The front lower edge of a guide robot's body, below its laser scanner's view. Shoes and suitcases will knock it. Datum: floor under the base's centre; front is −y.

- Outside shape, height: half width/front reach: 32: 236/233; 46: 259/255; 66: 274/268; 94: 280/273; 126: 275/269.
- Lower edge at 36, level with the rear shell; nothing above 121.
- Rear shell meets it at y = 0 with a 0.6 gap. That shell is 3.5 thick, its inner 1.9 cut away for 3 beyond the gap.
- M4 threads in steel plates above: (±54, −222), underside 42, plate radius 238; (±205, −106), underside 71, front edge y = −116.
- Infrared sensors look out at height 61, straight ahead and 45° to each side; lenses 20 × 6, at 259 radius.
- An LED strip is taped under the lower edge.
- 600 a year.

The double-curved outside has to match its neighbour on every robot, so I mould it in ABS with a 3.5 mm wall and paint it. The half ring ends where the body is widest, so it can leave the mould straight forward. Level edges get 0.6° of draft for that.

At each end the inner 1.6 mm of the wall runs on as a tongue into the rear shell's rebate. It lines up the two skins and closes the view through the seam.

Four lugs, about 2.8 mm thick and 16 mm wide at their screws, reach inward under the steel plates at their two heights. Screws go up through them from below, so none shows on the outside. The 4.5 mm screw holes lie across the mould's way, so they are drilled after moulding.

Draft thickens the lugs toward the wall, to about 3 mm on the lower pair and 4.3 mm on the upper. Behind a 3.5 mm wall only about 2 mm would be safe from sink marks. On the upper pair the draft alone takes about 1.7 mm of that, which leaves next to nothing at the tips. On the lower pair it takes only 0.4 mm, but the lugs would then be under 2 mm thick at their screws, and I want more than that on an edge that gets knocked. The outside will sink over the four roots, so I have these spots filled with two-part polyester putty for plastics and sanded flush with the skin around them before painting. At 600 a year that makes 2400 spots by hand.

Three openings of about 30 × 7 mm clear the sensor lenses. Each is set in a surround 0.8 mm deep. The upper lugs' roots lie behind the top edges of the two side surrounds, so the filled spots there are sanded with a block, to keep those edges crisp. The top stops at 121 mm, below the scanner's view.

The model, in FreeCAD:

```python
"""Base ring. The ring under the lidar slot, with three infrared windows in shallow surrounds."""

import math
import FreeCAD as App
import Part
from FreeCAD import Vector

SIDES = (1, -1)
FRONT = -1
WALL = 3
SEAM = 0.6
CLEAR = {2.2: 2.6, 2.9: 3.4, 3: 3.4, 4: 4.5, 4.2: 4.8, 5: 5.5, 6: 6.6, 8: 9}
SKIRT = [(32, 236, 233, 256), (46, 259, 255, 281), (66, 274, 268, 299), (94, 280, 273, 306), (126, 275, 269, 300), (170, 261, 260, 284), (240, 238, 249, 266), (320, 217, 239, 241),
         (400, 201, 226, 214), (485, 187, 211, 188), (570, 173, 193, 168), (660, 159, 173, 153), (745, 143, 151, 145), (830, 123, 125, 134)]
SKIRT_WALL, SKIRT_HEM, TONGUE = 3.5, 36, 3  # two halves with a seam at each side
SLOT_Z = 133
SLOT_HIGH = 24
SLOT_DRAFT = 0.6
PLATE_LUGS, DECK_LUGS, LUG_W = [(x * 54, -222) for x in SIDES], [(x * 205, -106) for x in SIDES], 16
RING_LUGS = PLATE_LUGS + DECK_LUGS
EYE_Z, EYE_W, EYE_H, EYE_ANGLES, EYE_SURROUND = 61, 30, 7, (0, 45, -45), (66, 14, 0.8)
CASTOR_H = 71
BOTTOM_Z = 42
BOTTOM_R = 238
DECK_TAB = (194, 116)


def even(rows, count):
    """So many rows at even steps along a spline through the given ones."""
    spans = [math.dist(a, b) for a, b in zip(rows, rows[1:])]
    rates = [[(v - u) / h for u, v in zip(a, b)] for a, b, h in zip(rows, rows[1:], spans)]
    slopes = [rates[0], *([(p * k + q * h) / (h + k) for p, q in zip(a, b)] for a, b, h, k in zip(rates, rates[1:], spans, spans[1:])), rates[-1]]
    out = []
    for i in range(count):
        s, k = i * sum(spans) / (count - 1), 0
        while k < len(spans) - 1 and s > spans[k]:
            s, k = s - spans[k], k + 1
        t, h = s / spans[k], spans[k]
        out.append([(1 - t) ** 2 * ((1 + 2 * t) * a + t * h * p) + t * t * ((3 - 2 * t) * b + (t - 1) * h * q) for a, b, p, q in zip(rows[k], rows[k + 1], slopes[k], slopes[k + 1])])
    return out


def row_at(rows, place):
    fine = even(rows, 200)
    a, b = next((a, b) for a, b in zip(fine, fine[1:]) if b[0] >= place)
    return [u + (v - u) * (place - a[0]) / (b[0] - a[0]) for u, v in zip(a, b)]


def turns(count):
    return [2 * math.pi * k / count for k in range(count)]


def inset(rings, depth):
    """The same skin, moved inward by depth along its normals."""
    def rate(line, k):
        if k in (0, len(line) - 1):
            way = 1 if k == 0 else -1
            return (line[k + way] * 4 - line[k] * 3 - line[k + 2 * way]) * way
        return line[k + 1] - line[k - 1]

    n, columns, half = len(rings[0]), list(zip(*rings)), len(rings) // 2
    normals = [[((r[(j + 1) % n] - r[j - 1]) * 8 - r[(j + 2) % n] + r[j - 2]).cross(rate(columns[j], i)).normalize() for j in range(n)] for i, r in enumerate(rings)]
    middle = sum(rings[half], Vector()) / n
    inward = math.copysign(1, sum((middle - p).dot(v) for p, v in zip(rings[half], normals[half])))
    return [[p + v * (inward * depth) for p, v in zip(r, row)] for r, row in zip(rings, normals)]


def ended(rings, z):
    """The skin with its last ring slid along it into the level plane at z."""
    return [*rings[:-1], [p - (p - q) * ((p.z - z) / (p.z - q.z)) for p, q in zip(rings[-1], rings[-2])]]


def loop(points):
    curve = Part.BSplineCurve()
    curve.interpolate(Points=points, PeriodicFlag=True, Parameters=[float(k) for k in range(len(points) + 1)])
    return Part.Wire([curve.toShape()])


def egg(t, z, side, front, rear):
    return Vector(side * math.sin(t), -math.cos(t) * (front + rear + (front - rear) * math.cos(t)) / 2, z)


def skirt_body(depth, end):
    """The whole skirt as a solid, depth inside its skin, for the half at that end."""
    rings = inset([[egg(t + (math.pi if end == FRONT else 0), *row) for t in turns(24)] for row in even(SKIRT, 48)], depth)
    rings = ended(ended(rings, SKIRT[-1][0])[::-1], SKIRT[0][0] + depth / 2)
    return Part.makeLoft([loop(r) for r in rings], True, False, False, 8)


X, Y, Z = Vector(1, 0, 0), Vector(0, 1, 0), Vector(0, 0, 1)


def pin(at, way, d, length, behind=0.0):
    return Part.makeCylinder(d / 2, length + behind, at - way * behind, way)


def rounded(wide, high, radius, z):
    """A level rectangle with round corners, centred on the Z axis."""
    x, y = wide / 2 - radius, high / 2 - radius
    centres = [(x, y), (-x, y), (-x, -y), (x, -y)]
    arcs = [Part.makeCircle(radius, Vector(u, v, z), Z, 90 * k, 90 * k + 90) for k, (u, v) in enumerate(centres)]
    lines = [Part.makeLine(a.Vertexes[-1].Point, b.Vertexes[0].Point) for a, b in zip(arcs, arcs[1:] + arcs[:1])]
    return Part.Wire([edge for pair in zip(arcs, lines) for edge in pair])


def window(at, wide, high, radius, length, draft):
    """A drafted opening that grows from at along -Y."""
    grow = length * math.tan(math.radians(draft))
    opening = Part.makeLoft([rounded(wide, high, radius, 0), rounded(wide + 2 * grow, high + 2 * grow, radius + grow, length)], True, True)
    opening.Placement = App.Placement(at, App.Rotation(X, 90))
    return opening


def skirt_room(end, start, high):
    """One end's share of the skirt from start on: from its hem to high. Level edges have draft."""
    rise = math.tan(math.radians(SLOT_DRAFT))
    under = [Vector(-400, end * y, SKIRT_HEM + y * rise) for y in (start, 400)]
    over = [Vector(-400, end * y, high - y * rise) for y in (400, start)]
    return Part.Face(Part.makePolygon(under + over + under[:1])).extrude(X * 800)


RING_TOP = SLOT_Z - SLOT_HIGH / 2


def tongue_step():
    """The inner half of a front shell's wall runs on as a tongue into the rear half"""
    return Part.makeBox(800, 20, 900, Vector(-400, -SEAM / 2, 0)).cut(skirt_body(SKIRT_WALL / 2 + 0.15, FRONT))


def eye_windows(wide=EYE_W - 1, high=EYE_H - 1, radius=1):
    return [window(egg(a, *row_at(SKIRT, EYE_Z)) + Y * 40, wide * math.cos(a), high, radius, 80, SLOT_DRAFT) for a in map(math.radians, EYE_ANGLES)]


def lug_faces(x, y):
    """Heights of the underside and top of the base ring's lug at x: it touches the bottom plate or the castor deck at that plate's edge."""
    z, edge = (CASTOR_H, DECK_TAB[1]) if abs(x) > DECK_TAB[0] else (BOTTOM_Z, math.sqrt(BOTTOM_R**2 - (abs(x) - LUG_W / 2 - 1) ** 2))
    run = (y + edge) * math.tan(math.radians(SLOT_DRAFT))
    return z - WALL + run, z - run


def section(x, y, w):
    points = [Vector(x + side * w, y, z) for side in SIDES for z in lug_faces(x, y)[::side]]
    return Part.makePolygon(points + points[:1])


wide, high, deep = EYE_SURROUND
base = skirt_body(0, FRONT).common(skirt_room(FRONT, -TONGUE, RING_TOP))
base = base.cut(skirt_body(SKIRT_WALL, FRONT))
base = base.cut(tongue_step())

# Two lugs reach under the bottom plate and two under the castor deck; the outside is filled and sanded over their roots before painting
inside = skirt_body(1, FRONT)
lugs = [Part.makeLoft([section(x, y + 7, LUG_W / 2), section(x, y - 83, LUG_W / 2 + 1)], True, True) for x, y in RING_LUGS]
base = base.fuse([solid for lug in lugs for solid in lug.common(inside).Solids]).removeSplitter()

floor = skirt_body(deep, FRONT)
base = base.cut([surround.cut(floor) for surround in eye_windows(wide, high, 3)])
base = base.cut(eye_windows() + [pin(Vector(x, y, lug_faces(x, y)[0]), Z, CLEAR[4], SKIRT_WALL + 1, 1) for x, y in RING_LUGS])

result = base
Part.show(result)
```
